A grooved ball bearing with a rubber tyre is clamped to the face of a crank arm by an M4 button screw. Something must hold it off the arm so that it turns freely.

- Bearing: 4 mm bore, 4 mm wide. Inner ring 6.3 mm outside; outer ring from 8.7 mm. The shields between them lie 0.2 mm below the ring faces.
- Screw: M4 × 10, through bearing and spacer into an arm 5.7 mm thick. At least 4.5 mm of thread should hold.
- The tyre is 2 mm wide, in the middle of the bearing. It must run fully on a face that begins 0.5 mm in front of the arm.
- The clamping force passes through this part; the roller carries up to 48 N.
- 400 a year.

Only the inner ring may be clamped. An outside diameter of 6.5 mm covers that ring fully and stays well inside the outer ring at 8.7 mm. It overlaps the shield's edge slightly, but the shield lies 0.2 mm lower and isn't touched.

A thickness of 1 mm does three things. The outer ring clears the arm by 1 mm. The tyre runs from 2 to 4 mm in front of the arm, fully on its track. The M4 × 10 screw keeps 10 - 4 - 1 = 5 mm of thread in the arm.

The bore is 4.3 mm, an easy fit on the screw. I turn the ring from stainless 303 bar and part it off. The parted side is then ground flat, because a burr or slope there would tilt the bearing.

CAD program (CadQuery, mm):

```python
"""Roller spacer."""

import cadquery as cq

SPACER_D, SPACER_BORE, SPACER_T = 6.5, 4.3, 1  # bears on the roller's inner ring only

result = (
    cq.Workplane("XY")
    .circle(SPACER_D / 2)
    .circle(SPACER_BORE / 2)
    .extrude(SPACER_T)
)
```
